A sewer crawler's sealed drive body sits on a carriage made of two side plates, and this part joins all three. Measured from the middle of the body's flat underside, the body has M8 threads, 14 mm deep, at 132 mm fore and aft and 6 mm dowels, standing out 10 mm, at 115, all on the centre line. The side plates stand 42 mm apart. Seen from its own side, each has 9 mm holes at ±112 along and 80 down, and 6.6 mm holes at ±158 along, 50 down, and at −50 along, 90 down; the second plate is the first turned half round about the vertical. Each side also needs an M8 thread for ballast at −40 along, 47 down. A cross plate passes 116 mm below the body. A snagged tether can pull the body with 1,000 N, straight back or up to 60° to either side, 74 mm above the joint and 298 mm behind its middle. It works in sewage; 40 are needed a year.

The part must space two plates exactly and hold a body down from below, so I make it one solid block of 6061-T6, milled from plate. It is 42 mm wide, 340 long and 98 high, which leaves 18 mm above the cross plate.

The body's two M8 screws come up through bores 50 mm deep. That leaves 48 mm under their heads, so a 60 mm screw engages 12 mm. The dowels take the pull. Straight back, the tipping moment is 1,000 × 0.074 = 74 N·m; against the far edge of the seat, 278 mm from the screw, that is about 270 N, little for an M8. A pull 60° aside is harder, for the seat is only 42 mm wide: 866 N across give 64 N·m about an edge 21 mm from both screws, or about 1,500 N on each, which an M8 still bears easily. The same 866 N press the rear dowel with 866 × 413 / 230 = 1,555 N. With the 500 N lengthwise that makes about 1,630 N on 6 × 10 mm of the block, or 27 MPa, little for 6061-T6.

Each flank has blind threads, M8 to 13 mm and M6 to 12.5. They start from opposite sides of a 42 mm block, so they never meet. The ends are bevelled top and bottom, and their corners are rounded to 8 mm. Both flanks are milled first, then the holes in the edges.

CAD program (FreeCAD, mm):

```python
"""Keel. Carries the drive body and spaces the carriage's two side plates.
x runs lengthwise, y up and z across; the middle of the body's underside is at (0, 330, 0)."""

import math
import FreeCAD as App
import Part
from FreeCAD import Vector

PITCH = {2: 0.4, 2.5: 0.45, 3: 0.5, 4: 0.7, 5: 0.8, 6: 1, 8: 1.25}
CLEAR = {2: 2.4, 2.5: 2.9, 3: 3.4, 4: 4.5, 5: 5.5, 6: 6.6, 8: 9}
CAP_D = {2: 3.8, 2.5: 4.5, 3: 5.5, 4: 7, 5: 8.5, 6: 10, 8: 13}
CORE_X = 21
KEEL_BOLTS = [(-112, 250), (112, 250)]
KEEL_SCREWS = [(-158, 280), (158, 280), (-50, 240)]
WEIGHT_SCREW = (-40, 283)
KEEL_END, KEEL_LOW, KEEL_BORE = 170, 232, 50
HOLD_Y, DOWEL_Y = 132, 115
BELLY_Z = 330
BELLY_Y = 150
Y, Z = Vector(0, 1, 0), Vector(0, 0, 1)


def point_of(d):
    return d / 2 / math.tan(math.radians(59))


def drill(start, into, d, depth):
    """A blind hole with a drill point."""
    return [
        Part.makeCylinder(d / 2, depth, start, into),
        Part.makeCone(d / 2, 0, point_of(d), start + into * depth, into),
    ]


def tap(start, into, m, depth):
    """A blind tapped hole; the core hole goes three pitches deeper."""
    thread = Part.makeCylinder(m / 2, depth, start, into)
    return [thread] + drill(start + into * depth, into, m - PITCH[m], 3 * PITCH[m])


def counterbore(start, into, m, head_depth, depth):
    r = CAP_D[m] / 2 + 0.5
    return [
        Part.makeCylinder(r, head_depth, start, into),
        Part.makeCylinder(CLEAR[m] / 2, depth - head_depth, start + into * head_depth, into),
    ]


side = [(BELLY_Y, KEEL_LOW), (KEEL_END, 262), (KEEL_END, 300), (BELLY_Y, BELLY_Z)]
corners = [Vector(x, y, -CORE_X) for x, y in side + [(-x, y) for x, y in side[::-1]]]
part = Part.Face(Part.makePolygon(corners + corners[:1])).extrude(Z * (2 * CORE_X))
part = part.makeFillet(8, [e for e in part.Edges if e.BoundBox.ZLength > CORE_X])

holes = []
for s in (1, -1):
    # the back face has the same pattern, turned about y
    for x, y in KEEL_BOLTS + [WEIGHT_SCREW]:
        holes += tap(Vector(s * x, y, s * CORE_X), Z * -s, 8, 13)
    for x, y in KEEL_SCREWS:
        holes += tap(Vector(s * x, y, s * CORE_X), Z * -s, 6, 12.5)
    holes += counterbore(Vector(s * HOLD_Y, KEEL_LOW, 0), Y, 8, KEEL_BORE, BELLY_Z - KEEL_LOW)
    holes += drill(Vector(s * DOWEL_Y, BELLY_Z, 0), Y * -1, 6.05, 11)

result = part.cut(holes)
Part.show(result)
```
